A hollow column carries the cams of a wafer indexer on two bearings and turns at 33 rpm about a fixed axle. Heights count from its lower end face.

- Below: a gear stack, clamped by four M3 screws on radius 25.7, from 40°, with heads 5.5 mm across. The cam hub's pilot, 34.97 mm, enters by 6 mm.
- Bearings: 35 mm outside at heights 6 to 16; 30 mm outside at 49 to 56. A 33 mm sleeve separates their inner rings.
- Axle nut: 28 mm across, at heights 56 to 61. It must be possible to hold it from outside.
- Above: a cap at height 69, with a pilot 29.96 mm across and 3 mm long. Four M3 screws on radius 19.8, from 30°, reach 5 mm down.
- Room: a lift passes 31 mm from the axis.
- Jam loads, estimated: 740 N sideways 32.5 mm below the end face, 165 N at 5 mm below.
- Clean air, 20 to 25 °C. 60 a year.

Two bearings of different size must sit in line, since any error here tilts the cams. The column is turned from hollow 303 bar, and both seats are ground in line. Stainless needs no coating there.

The seats are 34.98 and 29.98 mm, a light press on the outer rings. A 27.5 mm waist between them leaves two shoulders 33 mm apart, as long as the sleeve. Each seat runs on to its end of the column, where it also centres the hub's pilot or the cap.

The tube is 45 mm outside. That leaves 7.5 mm of wall for the cap's M3 threads, and the lower screw heads still pass it by 25.7 − 2.75 − 22.5 = 0.45 mm. The 58 mm flange under them stays inside the 31 mm limit.

Strength does not decide: at the lower bearing, (740 × 43.5 + 165 × 16) / 5670 mm³ = 6 MPa.

A 6 mm hole in one side, at height 59.5, admits a pin that holds the nut.

The part in OpenSCAD (millimetres):

```openscad
// Column. Its lower end face, from which the brief counts heights, is at z = 38.

$fn = 96;
eps = 0.01;

SCREW_D = 3;
PITCH = 0.5;
CLEARANCE = 3.4;
BEARING_6003 = [17, 22.8, 35, 10];  // bore, inner ring, outside, width
BEARING_6903 = [17, 21.2, 30, 7];
PRESS = 0.02;
LEAD_IN = 0.5;
COLUMN_BEARINGS = [44, 87];
COLUMN_WAIST = 27.5;
COLUMN_SEATS = [BEARING_6003[2] - PRESS, BEARING_6903[2] - PRESS];
COLUMN_D = 45;
COLUMN_FLANGE = 58;
COLUMN_Z = [38, 107];
COLUMN_FLANGE_TOP = 46.5;
COLUMN_HOLE_D = 6;
COLUMN_HOLE_Z = 97.5;
COLUMN_HOLE_ANGLE = 260;
COLUMN_SCREW_LENGTH = 25;
NECK_Z = 112;
NECK_SCREW_LENGTH = 10;

foot = COLUMN_Z[0];
top = COLUMN_Z[1];

module circle_of(count, radius, first, height) {
    for (k = [0 : count - 1])
        rotate([0, 0, first + 360 * k / count])
            translate([radius, 0, height])
                children();
}

// Revolves (diameter, z) corners about z.
module turned(profile) {
    rotate_extrude()
        polygon([for (c = profile) [c[0] / 2, c[1]]]);
}

// A hole that goes down from the origin.
module drill(d, depth) {
    translate([0, 0, -depth])
        cylinder(d = d, h = depth + eps);
}

// Tapped hole: the thread runs 1.5 pitches past the screw's tip, and the drill 3 more.
module tap(d, length) {
    drill(d, length + 1.5 * PITCH);
    drill(d - PITCH, length + 4.5 * PITCH);
}

// A bore that fits, with a lead-in at its mouth.
module seat_bore(d, deep, lead_in = LEAD_IN) {
    turned([[0, -eps], [d + 2 * (lead_in + eps), -eps], [d, lead_in], [d, deep], [0, deep]]);
}

difference() {
    turned([
        [COLUMN_WAIST, foot],
        [COLUMN_FLANGE, foot],
        [COLUMN_FLANGE, COLUMN_FLANGE_TOP - 0.3],
        [COLUMN_FLANGE - 0.6, COLUMN_FLANGE_TOP],
        [COLUMN_D, COLUMN_FLANGE_TOP],
        [COLUMN_D, top - 0.3],
        [COLUMN_D - 0.6, top],
        [COLUMN_WAIST, top]
    ]);

    translate([0, 0, foot])
        seat_bore(COLUMN_SEATS[0], COLUMN_BEARINGS[0] + BEARING_6003[3] - foot);
    translate([0, 0, top])
        mirror([0, 0, 1])
            seat_bore(COLUMN_SEATS[1], top - COLUMN_BEARINGS[1], 0.3);

    // a pin goes in here to hold the lock nut
    translate([0, 0, COLUMN_HOLE_Z])
        rotate([0, 90, COLUMN_HOLE_ANGLE])
            cylinder(d = COLUMN_HOLE_D, h = COLUMN_D);

    circle_of(4, 25.7, 40, COLUMN_FLANGE_TOP)
        drill(CLEARANCE, COLUMN_SCREW_LENGTH);
    circle_of(4, 19.8, 30, NECK_Z)
        tap(SCREW_D, NECK_SCREW_LENGTH);
}
```
